Each side of the robot's wrist housing has a long oval cover, and the joint under it must keep out dust and splashes to IP54. Both faces are milled flat. The ovals have end centres 287 mm apart. Measured from those centres, the housing's land runs from 62 to 71.7 mm, and the cover's rim is 71.4 mm at its outer edge.

Fourteen M4 screws lie on a 66.5 mm offset: at 41 and 123 mm each side of the middle along both straights, and at 0° and ±45° round each end. Belts run inside, with some grease about. Covers come off for belt changes, so the seal should lift away whole. 600 a year.

Two flat faces and a screw at most every 82 mm suit a plain flat gasket, with no groove to mill. It is cut from 1 mm NBR sheet, which stands grease and wet wiping. The screws squeeze it to about 0.85 mm, or 15%, which takes up small errors in the faces.

The ring runs from 61 to 71.5 mm about the end centres. It covers the land to within 0.2 mm of its outer edge and stays about level with the cover outside. The inner edge overhangs the opening by about 1 mm.

Fourteen 4.5 mm holes let the screws pass and hold the ring in place while the cover goes on. At least 2.7 mm of rubber remains outside each hole, so the ring stays in one piece when it is lifted off.

The model, in build123d:

```python
"""Wrist gasket."""

from math import cos, radians, sin
from typing import NamedTuple
from build123d import *

def polar(r, angle):
    return r * cos(radians(angle)), r * sin(radians(angle))


def about(centre, spots):
    return [(centre[0] + u, centre[1] + v) for u, v in spots]


class Slot(NamedTuple):
    """A keyway, a dowel's slot or a zero mark: round-ended, along the x of its face and about its origin."""

    face: Plane
    length: float
    width: float
    depth: float


class Flat(NamedTuple):
    """A milled face, w by h with corners r, about its plane's origin; all within stock above it is cut away. island: a diameter that is left."""

    face: Plane
    w: float
    h: float
    r: float = 0
    stock: float = 7
    island: float = 0


class Scallops(NamedTuple):
    """Screw seats d wide that open to a rim; each spot has the angle in which it opens."""

    face: Plane
    spots: list
    angles: list
    d: float
    depth: float


PITCH = {3: 0.5, 4: 0.7, 5: 0.8, 6: 1, 8: 1.25, 10: 1.5, 12: 1.75, 16: 2}
TAP_DRILL = {3: 2.5, 4: 3.3, 5: 4.2, 6: 5, 8: 6.8, 10: 8.5, 12: 10.2, 16: 14}
CLEAR = {3: 3.4, 4: 4.5, 5: 5.5, 6: 6.6, 8: 9, 10: 11, 16: 18}
OVAL_L = 287
OVAL_R = 73
OVAL_RIM = 11
COVER_R = 71.5
COVER_SCREW_R = 66.5
COVER_PITCH = 82
GASKET_T = 1
COVER_STATIONS = [(COVER_PITCH * k, a) for k in (-1.5, -0.5, 0.5, 1.5) for a in (-90, 90)] + [(way * OVAL_L / 2, 90 - 90 * way + a) for way in (-1, 1) for a in (-45, 0, 45)]
COVER_SCREWS = [about((x, 0), [polar(COVER_SCREW_R, a)])[0] for x, a in COVER_STATIONS]


def polygon(points, radius=0):
    with BuildSketch() as outline:
        with BuildLine():
            Polyline(*points, close=True)
        make_face()
        if radius:
            fillet(outline.vertices(), radius)
    face = outline.sketch.face()
    return face if face.normal_at().Z > 0 else -face


def oblong(u0, u1, v0, v1, radius=0):
    return polygon([(u0, v0), (u1, v0), (u1, v1), (u0, v1)], radius)


def disc(r, at=(0, 0)):
    with BuildSketch() as outline:
        with Locations(at):
            Circle(r)
    return outline.sketch.face()


def stadium(length, r, at=(0, 0), angle=0):
    with BuildSketch() as outline:
        with Locations(at):
            SlotCenterToCenter(length, 2 * r, rotation=angle)
    return outline.sketch.face()


def prism(outline, face, height, taper=0):
    """The outline, laid on a face and raised from it; its sides lean in by the taper."""
    with BuildPart() as solid:
        extrude(outline, height, dir=(0, 0, 1))
        if taper:
            draft(solid.faces().filter_by(lambda f: abs(f.normal_at().Z) < 0.5), Plane.XY, taper)
    return solid.part.moved(face.location)


def spun(points):
    with BuildPart() as solid:
        revolve(Plane.XZ * polygon(points), Axis.Z)
    return solid.part


def pitch_of(holes):
    return holes.fine or PITCH[holes.d]


def tap_drill(holes):
    return holes.d - holes.fine if holes.fine else TAP_DRILL[holes.d]


def drilled_depth(holes):
    return holes.depth + (3 * pitch_of(holes) if holes.kind == "tap" and not holes.through else 0)


def hole_shape(holes):
    r, lead = holes.d / 2, holes.lead
    wall = ([(r + lead, 0), (r, -lead)] if lead else [(r, 0)]) + [(r, -holes.depth)]
    if drilled_depth(holes) > holes.depth:
        wall += [(tap_drill(holes) / 2, -holes.depth), (tap_drill(holes) / 2, -drilled_depth(holes))]
    return spun([(0, 0), *wall, (0, wall[-1][1])])


def places(face, spots, lift=0):
    return [face.location * Pos(u, v, lift) for u, v in spots]


def machine(*features):
    """Cuts flats, slots and holes from the piece that is being built."""
    flats, holes = [], []
    for f in features:
        if isinstance(f, Flat):
            outline = disc(f.r) if f.w == f.h == 2 * f.r else oblong(-f.w / 2, f.w / 2, -f.h / 2, f.h / 2, f.r)
            flats.append(prism(outline - disc(f.island / 2) if f.island else outline, f.face, f.stock))
        elif isinstance(f, Scallops):
            flats += [prism(stadium(2 * f.d, f.d / 2, about(spot, [polar(f.d, a)])[0], a), f.face.offset(-f.depth), f.depth) for spot, a in zip(f.spots, f.angles)]
        elif isinstance(f, Slot):
            holes.append(prism(stadium(f.length - f.width, f.width / 2), f.face.offset(-f.depth), f.depth + 1))
        else:
            shape = hole_shape(f)
            holes += [shape.moved(place) for place in places(f.face, f.spots)]
    for cutters in (flats, holes):
        if cutters:
            add(cutters, mode=Mode.SUBTRACT)


def finished(blank, cuts):
    """A casting or blank with the cuts of all its set-ups."""
    with BuildPart() as piece:
        add(blank)
        machine(*[feature for setup in cuts.values() for feature in setup])
    return piece.part


def sheet(outline, thickness, holes=(), cuts=None):
    """A flat piece; holes are (spots, diameter)."""
    with BuildPart() as piece:
        with BuildSketch():
            add(outline)
            for spots, d in holes:
                with Locations(*spots):
                    Circle(d / 2, mode=Mode.SUBTRACT)
        extrude(amount=thickness)
    return finished(piece.part, cuts) if cuts else piece.part


with BuildSketch() as outline:
    SlotCenterToCenter(OVAL_L, 2 * COVER_R)
    SlotCenterToCenter(OVAL_L, 2 * (OVAL_R - OVAL_RIM - 1), mode=Mode.SUBTRACT)

result = sheet(outline.sketch, GASKET_T, [(COVER_SCREWS, CLEAR[4])])
```
